- Joins three members at the front of a welded trolley deck, and backs a fourth. Heights are below the underside of the deck's 18 mm cross rail, which runs over the post.
- Outboard: a 40 × 40 × 2 mm square socket butts on, centred 20 mm down.
- Inboard: a 30 × 1.5 mm round tube butts on, also centred 20 mm down. The gap between socket and tube is 25 mm.
- In front: a flat bar 20 mm high, centred 56 mm down, has its back in the plane of the socket's front face. It needs backing over its full height against knocks.
- When four people carry the trolley, the socket brings in 120 N·m of bending about the track's direction.
- Outdoors, wet. 120 a year.

The post is a node, so its walls should meet its neighbours' walls. I take 40 × 25 × 2 mm rectangular tube, standing upright. The 25 mm side fills the gap. The 40 mm side matches the socket, so the front and back walls of both line up and the socket's load does not press on the middle of a flat face.

The post's front and back walls take the 120 N·m over the socket's 40 mm of height. Two 2 mm walls have a section modulus of 2 × 2 × 40² / 6 = 1067 mm³, so the stress peaks at about 112 MPa, under half of what S235 bears.

Inboard, the round tube does stand on the middle of a flat face. The bending leaves there as a couple between the tube and the cross rail, whose middles are 29 mm apart: 4.1 kN in each. By yield lines, the 2 mm face gives way at about 6 kN, so it holds, with less to spare than the walls.

Length is 68 mm. The bar's lower edge is 66 mm down, so the post backs all of it.

S235 welds to the other frame tubes without special care. Two square saw cuts finish the piece, and its open foot lets water out. It is powder-coated with the deck.

The part in CadQuery (millimetres):

```python
"""Post."""

import cadquery as cq

SOCKET = 40
SOCKET_WALL = 2
POST_WIDE = 25
POST_HIGH = 68


def box_tube(wide, high, wall, length):
    """A rounded rectangular tube, from the XY plane down."""
    outer = cq.Workplane("XY").rect(wide, high).extrude(-length).edges("|Z").fillet(1.5 * wall)
    inner = (
        cq.Workplane("XY")
        .rect(wide - 2 * wall, high - 2 * wall)
        .extrude(-length)
        .edges("|Z")
        .fillet(0.5 * wall)
    )
    return outer.cut(inner)


result = box_tube(SOCKET, POST_WIDE, SOCKET_WALL, POST_HIGH)
```
